- Iron core under one row of magnets in a servo motor's rotor. Three sit end to end on the shaft.
- Datum: shaft axis.
- Shaft: 12.97 mm seat. Each core meets a 2 mm wide key that stands 0.8 mm proud; all three keys are in one line.
- Against cogging, each row of magnets must stand 5° further round than the row before. Assemblers must not have to tell cores apart.
- Magnets: eight, 7.8 mm wide and 25 mm long, flat undersides 10 mm from the axis. Bevelled lower edges leave 1.0 mm between neighbours. They are placed by hand and bonded unmagnetised; the banded rotor is then magnetised in one pulse, north and south outward in turn.
- The core closes the magnets' flux, with a field of about 1 T.
- Torque: a third of 4.09 N m at peak.
- 15,000 a year.

The flux in the core is steady, so it need not be laminated. Pressed and sintered steel gives the whole section, ribs and keyways included, in one stroke; only the bore is reamed.

The core is an octagon, 20 mm across flats and 25 mm long. A rib 0.9 mm wide on each corner spaces the magnets with 0.05 mm of play a side, so they need no fixture. Between bore and flat lie 3.5 mm of iron, and 4.3 mm under each corner, where half a magnet's flux crosses to the next at about 3.9/4.3 = 0.9 T.

One part serves all three rows because it has three keyways, and the one chosen sets the stagger. At 5° apart they would run into one another. With three magnet pitches added, each step is 140°. That gives the same stagger and leaves about 2.4 mm of iron over each keyway. Three pitches would swap north and south between rows of ready magnets, but these get their poles only on the finished rotor.

The 13 mm bore slides on the shaft with 0.03 mm for adhesive. Sintered steel is weak in tension, so I avoid a press fit.

CAD program (FreeCAD, mm):

```python
"""Rotor core. An octagon with a rib on each corner, between which the magnets find their place."""

import math

import FreeCAD as App
import Part
from FreeCAD import Vector

LEAD_IN = 0.5
POLES, ROWS, ROW_L, SKEW = 8, 3, 25, 5
CORE_AF = 20
CORE_BORE = 13
POLE_PITCH = 360 / POLES
POLE_RIB_W = 0.9
POLE_RIB_R = 11.3
HUB_KEYWAY_W = 2.04
HUB_KEYWAY_TOP = CORE_BORE / 2 + 1
ROW_TURNS = [(3 * POLE_PITCH + SKEW) * (k - 1) for k in range(ROWS)]  # each core has a keyway for each row, which sets the stagger

ORIGIN = Vector(0, 0, 0)
AXIS_Z = Vector(0, 0, 1)


def octagon():
    corner_r = CORE_AF / 2 / math.cos(math.radians(POLE_PITCH / 2))
    angles = [math.radians(POLE_PITCH * (k + 0.5)) for k in range(POLES)]
    points = [Vector(corner_r * math.cos(a), corner_r * math.sin(a), 0) for a in angles]
    return Part.Face(Part.makePolygon(points + points[:1])).extrude(Vector(0, 0, ROW_L))


def pole_ribs():
    rib = Part.makeBox(2, POLE_RIB_W, ROW_L, Vector(POLE_RIB_R - 2, -POLE_RIB_W / 2, 0))
    rib = rib.makeFillet(0.2, [e for e in rib.Edges if e.Length > ROW_L - 0.01])
    return [rib.rotated(ORIGIN, AXIS_Z, POLE_PITCH * (k + 0.5)) for k in range(POLES)]


def bore(d, length, lead=LEAD_IN):
    """What a bore with a lead-in chamfer at each end takes away."""
    room = Part.makeCylinder(d / 2, length)
    bottom = Part.makeCone(d / 2 + lead, d / 2, lead)
    top = Part.makeCone(d / 2, d / 2 + lead, lead, Vector(0, 0, length - lead))
    return room.multiFuse([bottom, top])


def core_keyways():
    keyway = Part.makeBox(HUB_KEYWAY_TOP, HUB_KEYWAY_W, ROW_L, Vector(0, -HUB_KEYWAY_W / 2, 0))
    return [keyway.rotated(ORIGIN, AXIS_Z, -turn) for turn in ROW_TURNS]


core = octagon().multiFuse(pole_ribs()).removeSplitter()
for keyway in core_keyways():
    core = core.cut(keyway)
core = core.cut(bore(CORE_BORE, ROW_L)).removeSplitter()

result = core
Part.show(result)
```
